A router needs 720 small corner joints a year, twelve in each machine. Eight join bed bearers to end rails at right angles, and four hang the spindle's clamps on an upright column. The profiles have slots with a 6.2 mm opening and sliding M5 nuts. At the bed, the slot's middle lies 10 mm under the plywood. At the column, the clamp has an M5 thread 12 mm in front of the column's face, in line with the slot. The worst-loaded joint takes 55 N, pulling the clamp straight off the column. Wood dust and chips settle on everything.

The joint needs two square faces and one screw in each, so I saw it from stock aluminium angle, 20 × 20 × 3 mm, and drill it in a jig. No bending or milling is needed, and anodising protects it.

- **Holes:** 5.5 mm, 12 mm from the outer corner on both legs. The clamp's thread fixes one of them. Making the other the same means the bracket can't be fitted the wrong way round.
- **Width:** 16 mm. Half of that is 8 mm, which leaves 2 mm under the plywood.
- **Strength:** 55 N acts about 10.5 mm from the screw in the other leg. The section beside the hole is (16 − 5.5) × 3² / 6 = 15.8 mm³, so the stress is 55 × 10.5 / 15.8 = 37 MPa, far below what the alloy bears.

The model, in OpenSCAD:

```openscad
// Angle bracket.

$fn = 96;
eps = 0.01;

CLEAR_5 = 5.5;
ANGLE_LEG = 20;
ANGLE_T = 3;
ANGLE_W = 16;
ANGLE_HOLE = 12;

module hole() {
    cylinder(d = CLEAR_5, h = 2 * ANGLE_T + 2 * eps, center = true);
}

module angle() {
    difference() {
        linear_extrude(ANGLE_W, center = true) {
            square([ANGLE_LEG, ANGLE_T]);
            square([ANGLE_T, ANGLE_LEG]);
        }
        translate([0, ANGLE_HOLE, 0]) rotate([0, 90, 0]) hole();
        translate([ANGLE_HOLE, 0, 0]) rotate([90, 0, 0]) hole();
    }
}

angle();
```
